A flat lithium cell lies in a pocket in a toy's back and must stay there when the toy falls over. Design the piece that holds it in.

- The cell is 43 mm wide, 25 mm high and weighs 15 g. For a fall, reckon 15 N, about 100 times its weight.
- Two bosses, 5.5 mm across and 49.8 mm apart, stand either side of the cell. They take 2.6 × 8 mm pan-head screws.
- The cell's face lies 1.4 mm below the bosses' ends. A foam pad of 34 × 8 × 2 mm, stuck to your piece, fills that gap.
- A swinging post passes the middle, 4.8 mm above the bosses' ends.
- There are 62 mm between the side walls.
- 100,000 a year.

The load is a 15 N push at mid-span between screws 49.8 mm apart, and the post leaves under 5 mm of height. A flat ABS bar 1.8 mm thick would bend by more than 3 mm and let the cell jump. I turn up its edge into a shallow channel, 59 × 11 mm and 4 mm high with 1.3 mm walls. That gives about 25 mm⁴, so it bends 15 × 49.8³/(48 × 2,200 × 25) = 0.7 mm, at some 20 MPa.

The flat face goes toward the cell and carries the pad, which is squeezed from 2 to 1.4 mm. The screw heads, 2.2 mm high, sit on the channel's 1.8 mm floor and end level with its rim, so nothing stands up for wires to catch on.

It is moulded with the open side in one mould half. The two 2.9 mm holes run the same way, so no slides are needed.

CAD program (CadQuery, mm):

```python
"""Cell strap. A shallow channel across the cell, with its flat face on z = 0."""

import cadquery as cq

DRAFT = 1.5
WELL_FLOOR = 1.8
CLEAR_HOLE = 2.9
CELL = (43, 8, 25)
STRAP = (CELL[0] + 16, 11, 4)
STRAP_SCREW_X = CELL[0] / 2 + 3.4

length, width, depth = STRAP
edge = cq.Sketch().rect(length, width).vertices().fillet(3).reset()
well = cq.Sketch().rect(length - 2 * 1.3, width - 2 * 1.3).vertices().fillet(3 - 1.3).reset()

result = (
    cq.Workplane("XY")
    .placeSketch(edge)
    .extrude(depth, taper=DRAFT)
    .copyWorkplane(cq.Workplane("XY", origin=(0, 0, depth + 0.5)))
    .placeSketch(well)
    .cutBlind(WELL_FLOOR - (depth + 0.5), taper=DRAFT)
    .faces("<Z")
    .workplane(origin=(0, 0, 0))
    .pushPoints([(way * STRAP_SCREW_X, 0) for way in (1, -1)])
    .hole(CLEAR_HOLE)
)
```
